The plywood floor of a sideboard rests on ledges at its sides and back. At the front it has only a flat wall of rails to lean on, and needs a support there.

- Datum: the floor's underside, at the middle of its front edge.
- The wall of rails is vertical, in line with the floor's front edge, and runs from 12 mm above the datum to 68 mm below it. It takes 4 mm screws 35 mm below the datum, at 72 and 272 mm either side of the middle, to a depth of 20 mm.
- Uprights stand 322 mm either side of the middle.
- Nothing may show below the case, whose lower edge is 83 mm below the datum.
- The floor carries 30 kg; half of that, 150 N, comes to this support.
- It is out of sight, in a dry room. One per sideboard, 300 a year.

A plain strip is enough: 150 N shared by four screws is under 40 N each. I take ash, 630 × 20 × 50 mm, sawn from the planed stock that also suits a frame. The length leaves 7 mm at each end, so it drops between the uprights without fitting.

The upper edge gives the floor a bearing and a glue face 20 mm wide. The 50 mm height reaches past the screw line, which lies 35 mm down, and leaves 15 mm of wood below it against splitting. The strip ends 33 mm above the case's lower edge, so it stays hidden.

The holes are 4.5 mm, countersunk on the back face. A 40 mm screw passes the 20 mm strip and holds 20 mm in the rails. A jig drills all four, which keeps the upper edge level with the other ledges.

The model, in FreeCAD:

```python
"""Ledger, about its middle, with +Z up and +Y to the back; the brief's datum lies at (0, -10, 25).

FLOOR_Z, LEDGE_Z, LEDGER_Z and LEDGER_SCREW_Z are heights above the ground.
"""

import FreeCAD as App
import Part
from FreeCAD import Vector

OPENING_W = 300
STILE_W = 44
FLOOR_Z = 215
FLOOR_T = 12
LEDGER_L, LEDGER_T, LEDGER_H = 630, 20, 50
STOP_X = (STILE_W + OPENING_W) / 2
LEDGE_Z = FLOOR_Z - FLOOR_T
LEDGER_Z = LEDGE_Z - LEDGER_H / 2
SIDES = (-1, 1)
SCREW_D = 4
CLEAR_D = 4.5
LEDGER_SCREW_PITCH, LEDGER_SCREW_Z = 200, 168
LEDGER_SCREW_X = [side * STOP_X + k * LEDGER_SCREW_PITCH / 2 for side in SIDES for k in SIDES]

ledger = Part.makeBox(
    LEDGER_L, LEDGER_T, LEDGER_H, Vector(-LEDGER_L / 2, -LEDGER_T / 2, -LEDGER_H / 2)
)
for x in LEDGER_SCREW_X:
    head = Vector(x, LEDGER_T / 2, LEDGER_SCREW_Z - LEDGER_Z)
    ledger = ledger.cut(Part.makeCylinder(CLEAR_D / 2, LEDGER_T, head, Vector(0, -1, 0)))
    # 90 degree countersink, as deep as its radius
    ledger = ledger.cut(Part.makeCone(SCREW_D, 0, SCREW_D, head, Vector(0, -1, 0)))

result = ledger
Part.show(result)
```
